A spork lies in a well on top of our lunch box, and this piece closes the well. People must see the spork through it, lift it off with one finger, and trust it to stay on in a bag. It keeps out dust, not water.

All heights are from the surface round the well. The opening is 79.4 x 147.6 mm, R9.7, with walls that lean in by 1°. A ledge runs round it at -4.5. Each long wall has two grooves, 16.6 long and 0.3 deep, centred 52 either side of the middle, deepest at -2.3. At one end a finger scoop, 26 wide and 3.2 deep, runs outward from the well. The highest thing inside reaches +2.3, within 17 of the long centre line. Stay below +12.

It sees the dishwasher and 90 °C food below. Quantity: 200,000 a year.

Clarified PP with a smoke tint is clear enough to show the spork, and it bends without cracking. It is injection moulded with a thin, even wall of 1.2 mm, gated in the middle of the top.

The skirt measures 79 x 147 mm, which leaves 0.2 mm a side across and 0.3 mm along, and it rests on the ledge. Four ribs, 14 mm long, click 0.3 mm into the grooves. They sit on the long sides because those are the springy ones, and a lead-in below lets them snap in under a push. The mould parts through them.

A bevelled dome rises to +4.5, so its underside clears the contents by 1 mm. A round tab at the top's level reaches 10 mm past the end. With the scoop below, a fingertip has 6.5 mm. Lifting there bends the long sides in and frees the nearest ribs first.

The part in FreeCAD (millimetres):

```python
"""Cover."""

from math import cos, radians, sin, tan

import FreeCAD as App
import Part
from FreeCAD import Vector

DRAFT = 1
PLAY, CLEAR = 0.2, 0.3  # in a fit; where mouldings pass each other
LEDGE_DEPTH = 4.5
COVER_W, COVER_L, COVER_R, SHOULDER = 79, 147, 9.5, 2.5
DOME_W, DOME_L, DOME_R = 63, 132, 1.5
TAB_W, TAB_ROOT, TAB_REACH = 19, 26, 10
GATE_D, GATE_RING, GATE_DEPTH = 2, 3.5, 0.15
COVER_WALL, SHOULDER_H, DOME_H = 1.2, 0.6, 4.5
BEAD_Y, BEAD_L, BEAD_DEPTH, BEAD_CATCH, BEAD_SLOPE, BEAD_LEAD = 52, 14, 2.3, 0.3, 50, 1.6


def outline(inset, size, z):
    """A rounded outline set in by inset, at height z."""
    width, length, radius = size
    x, y, r = width / 2 - radius, length / 2 - radius, radius - inset
    arcs = []
    for turn, cx, cy in ((0, x, y), (90, -x, y), (180, -x, -y), (270, x, -y)):
        angles = [radians(turn + a) for a in (0, 45, 90)]
        arcs.append([Vector(cx + r * cos(a), cy + r * sin(a), z) for a in angles])
    edges = []
    for arc, following in zip(arcs, arcs[1:] + arcs[:1]):
        edges.append(Part.Arc(*arc).toShape())
        edges.append(Part.LineSegment(arc[2], following[0]).toShape())
    return Part.Wire(edges)


def cover_outline(inset, z):
    return outline(inset, (COVER_W, COVER_L, COVER_R), z)


def drafted(inset, z0, z1, draft=DRAFT):
    """A prism on the cover's outline that narrows from z0 to z1."""
    narrowing = abs(z1 - z0) * tan(radians(draft))
    return Part.makeLoft([cover_outline(inset, z0), cover_outline(inset + narrowing, z1)], True, True)


def make_bevel(z0, z1, wall=0):
    """The bevelled boss from the shoulder to the dome's top; with wall, the room below it."""
    inset = wall * tan(radians(20))
    foot = cover_outline(SHOULDER + inset, z0 - wall)
    top = outline(inset, (DOME_W, DOME_L, DOME_R), z1 - wall)
    return Part.makeLoft([foot, top], True, True)


def bead_places(z):
    """Where the four beads of the cover meet the well's walls, with the surface round the well at z: x points outward."""
    wall = COVER_W / 2 + PLAY - BEAD_DEPTH * tan(radians(DRAFT))
    return [
        App.Placement(Vector(0, 0, 0), App.Rotation(Vector(0, 0, 1), turn))
        * App.Placement(Vector(wall, y, z - BEAD_DEPTH), App.Rotation())
        for turn in (0, 180)
        for y in (-BEAD_Y, BEAD_Y)
    ]


def make_bead(length):
    """A rib with a steep holding face above and a lead-in below."""
    rise = (BEAD_CATCH + CLEAR) / tan(radians(BEAD_SLOPE))
    section = [(-CLEAR, rise), (-CLEAR, -BEAD_LEAD), (BEAD_CATCH, 0), (-CLEAR, rise)]
    profile = Part.makePolygon([Vector(x, -length / 2, z) for x, z in section])
    return Part.Face(profile).extrude(Vector(0, length, 0))


def make_dome(wall=0):
    """The cover without its tab, as a solid; with wall, the room in it."""
    if wall:
        dome = drafted(wall, -LEDGE_DEPTH, SHOULDER_H - wall)
    else:  # widest at the beads
        dome = drafted(0, -BEAD_DEPTH, -LEDGE_DEPTH, 2 * DRAFT)
        rim = Part.Face(cover_outline(0, -BEAD_DEPTH))
        dome = dome.fuse(rim.extrude(Vector(0, 0, SHOULDER_H + BEAD_DEPTH)))
    dome = dome.fuse(make_bevel(SHOULDER_H, DOME_H, wall))
    # Root of the tab, with sloping sides that run past its top and bottom until it is trimmed
    height = DOME_H - SHOULDER_H
    sections = []
    for y, top, inset in ((DOME_L / 2 - wall, TAB_ROOT, wall), (COVER_L / 2 - 1.1 * wall, TAB_W, wall / 2)):
        lean = (TAB_ROOT - top) / 2
        side = [
            (TAB_ROOT / 2 - inset + lean, SHOULDER_H - wall - height),
            (top / 2 - inset - lean, DOME_H - wall + height),
        ]
        points = [*side, *[(-x, z) for x, z in reversed(side)], side[0]]
        sections.append(Part.makePolygon([Vector(x, -y, z) for x, z in points]))
    root = Part.makeLoft(sections, True, True)
    slab = Part.makeBox(COVER_W, COVER_L, height, Vector(-COVER_W / 2, -COVER_L, SHOULDER_H - wall))
    return dome.fuse(root.common(slab))


bead = make_bead(BEAD_L)
cover = make_dome()
for place in bead_places(0):
    rib = bead.copy()
    rib.Placement = place
    cover = cover.fuse(rib)

tab_y = -COVER_L / 2 - TAB_REACH + TAB_W / 2
left, right = Vector(-TAB_W / 2, tab_y, DOME_H), Vector(TAB_W / 2, tab_y, DOME_H)
back = Vector(0, TAB_W / 4, 0)
tab_outline = Part.Wire([
    Part.Arc(left, Vector(0, tab_y - TAB_W / 2, DOME_H), right).toShape(),
    Part.LineSegment(right, right + back).toShape(),
    Part.LineSegment(right + back, left + back).toShape(),
    Part.LineSegment(left + back, left).toShape(),
])
tab = Part.Face(tab_outline).extrude(Vector(0, 0, -COVER_WALL))
cover = cover.fuse(tab).cut(make_dome(COVER_WALL))

# Ring that the gate's bush leaves
ring_base = Vector(0, 0, DOME_H - GATE_DEPTH)
ring = Part.makeCylinder(GATE_RING / 2, GATE_DEPTH, ring_base).cut(
    Part.makeCylinder(GATE_D / 2, GATE_DEPTH, ring_base)
)
result = cover.cut(ring).removeSplitter()
Part.show(result)
```
